A robot's tilting wrist housing hangs between two fork arms. This part is its pivot on the side away from the drive, so it carries load but no torque.

All distances are from the fork's centre plane. The housing offers a flat pad at 83 mm, 78 mm across, with a centring bore of 34 mm that is open to the inside. The fork holds a shaft seal for 70 mm at 86 to 93 mm, and an angular contact bearing, 70 × 100 × 16 mm, from 94 to 110 mm. The pivot must press on the bearing's inner ring from outside, through a 0.5 mm shim that sets the preload.

A 12 mm wire bundle passes through the middle, threaded with plugs that need an 18 mm hole. Keep the space beyond 116 mm free for it. The radial load is up to 13 kN at the drives' peaks: 9.8 kN from 2,000 N·m of forearm roll on two bearings 204 mm apart, 2 kN from the tilt gear and 0.8 kN of weight. The housing tilts 120° either way. We make 400 wrists a year.

The wires want a hole and the bearing wants 70 mm outside, which leaves room to put the screws inside the journal. So the trunnion is a cup, turned from 42CrMo4 bar and drilled in a jig.

Its floor lies on the pad and has a 5 mm pilot, 0.06 mm under the centring bore. Six M8 screws on a 47 mm circle go through it, their heads inside the 62 mm cavity. Taken at the bearing's middle, the load acts 19 mm from the pad: 13 kN × 19 mm = 247 N·m, or 3.5 kN a screw. The 4 mm wall round the cavity sees under 20 MPa in bending.

The journal is 0.01 mm over the bearing's bore and also carries the seal. Its leading edge is a smooth 20° taper, from 66 mm across at the pad to full size at 88.5 mm. With only a 0.5 mm chamfer it would be 69 mm across at the tip, and could catch and turn the seal's lip, which is narrower than that until it is stretched. The lip bears at 90 to 92 mm, beyond the taper. A rim of 79 mm starts at 110.5 mm, so the shim just fills the gap to the ring, and a thicker shim adds preload. The part ends at 114 mm. A 26 mm hole in the floor passes the plugs.

The model, in build123d:

```python
"""Trunnion."""

import math
from dataclasses import dataclass
from build123d import *

PLANES = {"X": Plane.YZ, "Y": Plane.XZ, "Z": Plane.XY}
PITCH = {3: 0.5, 4: 0.7, 5: 0.8, 6: 1, 8: 1.25, 10: 1.5, 12: 1.75, 14: 2, 16: 2, 30: 2}  # ISO 261
CLEARANCE = {3: 3.4, 4: 4.5, 5: 5.5, 6: 6.6, 8: 9, 10: 11, 12: 13, 14: 15, 16: 17}  # ISO 273
WASHER = {8: (8.4, 13, 1.5), 12: (13, 19, 1.5), 16: (17, 25, 3)}
CENTRE = ((0, 0),)


def sign(side):
    return 1 if side[0] == "+" else -1


def opposite(side):
    return ("-" if side[0] == "+" else "+") + side[1]


def point(side, level, spot=(0, 0)):
    u, v = spot
    return Vector(*{"X": (level, u, v), "Y": (u, level, v), "Z": (u, v, level)}[side[-1]])


def place(side, level, spot=(0, 0)):
    """A place on a face, with z looking out of it."""
    return Plane(point(side, level, spot), x_dir=point(side, 0, (1, 0)), z_dir=point(side, sign(side))).location


def polar(radius, angle, at=(0, 0)):
    return at[0] + radius * math.cos(math.radians(angle)), at[1] + radius * math.sin(math.radians(angle))


def bolt_circle(d, count, start=0.0, at=(0, 0)):
    return [polar(d / 2, start + 360 * k / count, at) for k in range(count)]


@dataclass
class Seat:
    """A milled round face or bore, from top down to floor. A bore that fits has a lead-in at its mouth."""
    side: str
    top: float
    floor: float
    d: float
    spots: tuple = CENTRE
    fit: bool = False
    island: float = 0


@dataclass
class Flat:
    """A milled face or pocket inside an outline of (u, v, corner radius)."""
    side: str
    top: float
    floor: float
    corners: list


@dataclass
class Holes:
    """Drilled holes; thread is the tapped depth."""
    side: str
    top: float
    depth: float
    d: float
    spots: tuple = CENTRE
    thread: float = 0
    reamed: bool = False


@dataclass
class Screws:
    """A screwed joint: heads or washers bear at head, and the thread begins at joint."""
    side: str
    head: float
    joint: float
    d: int
    length: int
    spots: tuple = CENTRE
    washers: bool = False

    @property
    def lift(self):
        return WASHER[self.d][2] if self.washers else 0

    def clear(self, behind=False, over=1):
        side, top = (opposite(self.side), self.joint) if behind else (self.side, self.head)
        return Holes(side, top, abs(self.head - self.joint) + over, CLEARANCE[self.d], self.spots)

    def tapped(self, depth=0):
        thread = depth or math.ceil(self.length - self.lift - abs(self.head - self.joint) + 1.5 * PITCH[self.d])
        return Holes(self.side, self.joint, thread + 2 * PITCH[self.d], self.d, self.spots, thread)

    def seats(self, link=Location()):
        return [link * place(self.side, self.head, spot) for spot in self.spots]

    def places(self, link=Location()):
        return [seat * Pos(0, 0, self.lift) for seat in self.seats(link)]


@dataclass
class Turned:
    """A piece of revolution about z: steps of (diameter, z where it ends), outside and inside, from start."""
    start: float
    outside: list
    inside: list = ()
    edge: float = 0.5


LEAD_IN = 0.8
SLIP = 0.06  # shaft under hole
BEARING_FIT = 0.01  # k5 shaft over an inner ring
TILT_BEARING = (70, 100, 16)
TILT_SHOULDER = 94
TILT_PAD = 83
TILT_PILOT = 34
TILT_HUB_END = TILT_SHOULDER + TILT_BEARING[2]
SHIM = 0.5  # chosen at assembly, to preload both tilt bearings
TRUNNION_BLANK = Turned(TILT_PAD - 5, [(TILT_PILOT - SLIP, TILT_PAD), (TILT_BEARING[0] + BEARING_FIT, TILT_HUB_END + SHIM), (79, TILT_HUB_END + 4)],
                        [(26, 93), (62, TILT_HUB_END + 4)])
TRUNNION_SCREWS = Screws("+Z", 93, TILT_PAD, 8, 25, bolt_circle(47, 6))
LIP_TAPER = (66, 20)  # across at the pad, and degrees; smooth, to stretch the seal's lip as the journal goes in


def rounded(corners):
    """Where the arc at each corner of (x, y, radius) starts, turns and ends."""
    spots, ends = [Vector(*corner[:2]) for corner in corners], []
    for k, (spot, corner) in enumerate(zip(spots, corners)):
        back, on = (spots[k - 1] - spot).normalized(), (spots[(k + 1) % len(spots)] - spot).normalized()
        half, radius = math.acos(back.dot(on)) / 2, corner[2]
        middle = spot + (back + on).normalized() * (radius / math.sin(half) - radius)
        ends.append((spot + back * (radius / math.tan(half)), middle, spot + on * (radius / math.tan(half))))
    return ends


def outline(corners):
    ends, edges = rounded(corners), []
    for k, (a, middle, b) in enumerate(ends):
        if (a - ends[k - 1][2]).length > 1e-6:
            edges.append(Edge.make_line(ends[k - 1][2], a))
        if corners[k][2]:
            edges.append(Edge.make_three_point_arc(a, middle, b))
    face = Face(Wire(edges))
    return face if face.normal_at().Z > 0 else outline(corners[::-1])


def prism(corners, axis, lo, hi):
    return Solid.extrude(Pos(point(axis, lo)) * (PLANES[axis] * outline(corners)), point(axis, hi - lo))


def spun(profile, at=Location()):
    """A body of revolution about z through (radius, z) or (radius, z, corner radius)."""
    return at * Solid.revolve(Plane.XZ * outline([(*corner, 0)[:3] for corner in profile]), 360, Axis.Z)


def contour(start, steps, edge, inside=False):
    """The (radius, z) line of turned steps, with a chamfer on each free edge."""
    out, line, z0 = -1 if inside else 1, [], start
    for k, (d, z1) in enumerate(steps):
        before, after = (out * (d - steps[j][0]) / 2 if 0 <= j < len(steps) else math.inf for j in (k - 1, k + 1))
        first, last = min(edge, max(before, 0)), min(edge, max(after, 0))
        line += [(d / 2 - out * first, z0)] * (first > 0) + [(d / 2, z0 + first), (d / 2, z1 - last)] + [(d / 2 - out * last, z1)] * (last > 0)
        z0 = z1
    return line


def turned(blank, at=Location()):
    bore = contour(blank.start, blank.inside, blank.edge, True) or [(0, blank.start), (0, blank.outside[-1][1])]
    return spun(contour(blank.start, blank.outside, blank.edge) + bore[::-1], at)


def removed(cut):
    """The metal that a seat, flat or set of holes takes away."""
    if isinstance(cut, Flat):
        return [prism(cut.corners, cut.side[1], *sorted((cut.top, cut.floor)))]
    r = cut.d / 2
    if isinstance(cut, Seat):
        depth, core = abs(cut.top - cut.floor), cut.island / 2
        mouth = [(r, -LEAD_IN), (r + LEAD_IN, 0)] if cut.fit else [(r, 0)]
        profile = [(core, 0), (core, -depth), (r, -depth), *mouth]
    else:
        core = round(cut.d - PITCH[cut.d], 1) / 2 if cut.thread else r
        wall = [(core, -cut.thread), (r, -cut.thread)] if cut.thread else []
        profile = [(0, 0), (0, -cut.depth - core * math.tan(math.radians(31))), (core, -cut.depth), *wall, (r, 0)]
    return [spun(profile, place(cut.side, cut.top, spot)) for spot in cut.spots]


def machine(*cuts):
    """Takes seats, flats and holes out of the part being built."""
    for cut in cuts:
        add(removed(cut), mode=Mode.SUBTRACT)


def cut_teeth(gear):
    """Cuts the gaps that a hob with a tip radius of a quarter module leaves."""
    m, pitch, angle = gear.module, gear.radius, math.radians(20)
    half, nose = math.pi / 4 * m + gear.thinning / 2, m / 4
    land, base = half - m * math.tan(angle) - nose / math.cos(angle), pitch * math.cos(angle)
    flank = []
    for slope in (math.radians(a) for a in (0, 35, 55, 64)):
        along, deep = m * math.tan(slope) + nose * math.sin(slope), pitch - m - nose * math.cos(slope)
        flank.append((math.hypot(along, deep), math.atan2(along, deep) + (land - m * math.tan(slope)) / pitch))
    low, high = max(flank[-1][0] + 0.2 * m, base + 0.02 * m), pitch + 1.4 * m
    for radius in (low + (high - low) * k / 5 for k in range(6)):
        roll = math.acos(base / radius)
        flank.append((radius, half / pitch + math.tan(roll) - roll - math.tan(angle) + angle))
    left, right = ([Vector(*polar(r, way * math.degrees(a)), gear.z0) for r, a in flank] for way in (1, -1))
    rim = Wire([Edge.make_spline(left), Edge.make_line(left[-1], right[-1]), Edge.make_spline(right), Edge.make_line(right[0], left[0])])
    gap = Solid.extrude(Face(rim), (0, 0, gear.z1 - gear.z0))
    add([gap.rotate(Axis.Z, 360 * k / gear.teeth) for k in range(gear.teeth)], mode=Mode.SUBTRACT)


def lathe_piece(blank, *cuts, gear=None):
    with BuildPart() as piece:
        add(turned(blank))
        machine(*cuts)
        if gear:
            cut_teeth(gear)
    return piece.part


piece = lathe_piece(TRUNNION_BLANK, TRUNNION_SCREWS.clear(behind=True))
taper = [(LIP_TAPER[0] / 2 + z * math.tan(math.radians(LIP_TAPER[1])), TILT_PAD + z) for z in (-1, 8)]  # runs out past the journal
with BuildPart() as trunnion:
    add(piece)
    add(spun([*taper, (taper[1][0], taper[0][1])]), mode=Mode.SUBTRACT)

result = trunnion.part
```
